- An 18 kg transformer stands on the floor of a case that may hang on a wall. This part ties its top to the back panel.
- Datum: midway between two M6 screws, on the rear face of the transformer's clamps; z up.
- Screws: 180 mm apart, level, driven from the front.
- Panel: 32.3 mm behind the datum, with 4 mm pegs, 0.7 mm high, at 70 mm to either side, level with the screws.
- Between the clamps a coil reaches 64.8 mm to either side, 17.1 mm behind the datum and 9.6 mm above it.
- The transformer is lowered in front of its place and then slides back the last 15 mm, raised by up to 2 mm.
- Earth terminals sit on the panel 36 mm above the datum; keep below 30 mm.
- Load: 4.4 times the transformer's weight, 780 N, acts 63 mm in front of the panel, and the screws are 178 mm above its feet. 780 x 63 / 178 = 276 N pull forward.
- Indoors; 3,000 a year.

The coil stands exactly where a plain bar between the screws would run, so the stay arches over it. It is a channel open downward, 212 mm long and 26 mm high. Its rear wall lies on the panel over the full length, and its web passes 4.4 mm above the coil.

The front wall is cut away for 148 mm, together with its bend. Only a tab 32 mm wide remains at each screw, and the transformer can slide back under the web.

Each screw pulls with 138 N, 15 mm below the web. That bends the tab by 138 x 15 / 21.3 = 97 MPa in 2 mm sheet.

M6 nuts are pressed into the tabs, as nobody can reach behind them once the transformer is in. Two 4.2 mm holes in the rear wall fit the panel's pegs.

The stay is laser-cut from DC01, bent, welded to the panel and coated with the body.

CAD program (CadQuery, mm):

```python
"""Core stay. A channel on the back panel; it holds the transformer's top, and is cut away at the coil. Origin: between its screws."""

import cadquery as cq

CLINCH = {3: (4.2, 6.3, 1.5), 4: (5.4, 7.9, 2), 5: (6.4, 8.7, 2), 6: (8.7, 11, 4)}  # shank, body, height
DEPTH = 150
SHEET, PLATE = 1.2, 2  # each bent at an inside radius of one thickness
BACK = DEPTH - SHEET
CORNER_R = 3
PANEL_R = 1.5
PEG_HOLE = 4.2
PEG_PITCH = 140
CORE_Y = 86
LIMB = 50
STACK = 56
WINDOW_L = 130
YOKE_PITCH = WINDOW_L + LIMB
CLAMP_T = 2.5
CLAMP_BACK = CORE_Y + STACK / 2 + CLAMP_T
STAY_RISE = 16
STAY_DROP = 10
STAY_TAB = 32
STAY_NOTCH = 6

length, width, height = YOKE_PITCH + STAY_TAB, BACK - CLAMP_BACK, STAY_RISE + STAY_DROP
rear = width - PLATE / 2

inside = (
    cq.Workplane("XY", origin=(0, PLATE, -STAY_DROP))
    .box(length, width - 2 * PLATE, height - PLATE, centered=(True, False, False))
    .faces(">Z").edges("|X").fillet(PLATE)
)
channel = (
    cq.Workplane("XY", origin=(0, 0, -STAY_DROP))
    .box(length, width, height, centered=(True, False, False))
    .faces(">Z").edges("|X").fillet(2 * PLATE)
    .cut(inside)
)

notch = (
    cq.Workplane("XY")
    .box(YOKE_PITCH - STAY_TAB, 2 * STAY_NOTCH, 2 * STAY_RISE)
    .edges("|Z").fillet(PANEL_R)
)
stay = channel.cut(notch).faces("<Z").edges("|Y").fillet(CORNER_R)

clinch_holes = (
    cq.Workplane("XZ")
    .rarray(YOKE_PITCH, 1, 2, 1)
    .circle(CLINCH[6][0] / 2)
    .extrude(-PLATE)
)
peg_holes = (
    cq.Workplane("XZ", origin=(0, rear, 0))
    .rarray(PEG_PITCH, 1, 2, 1)
    .circle(PEG_HOLE / 2)
    .extrude(PLATE, both=True)
)

result = stay.cut(clinch_holes).cut(peg_holes)
```
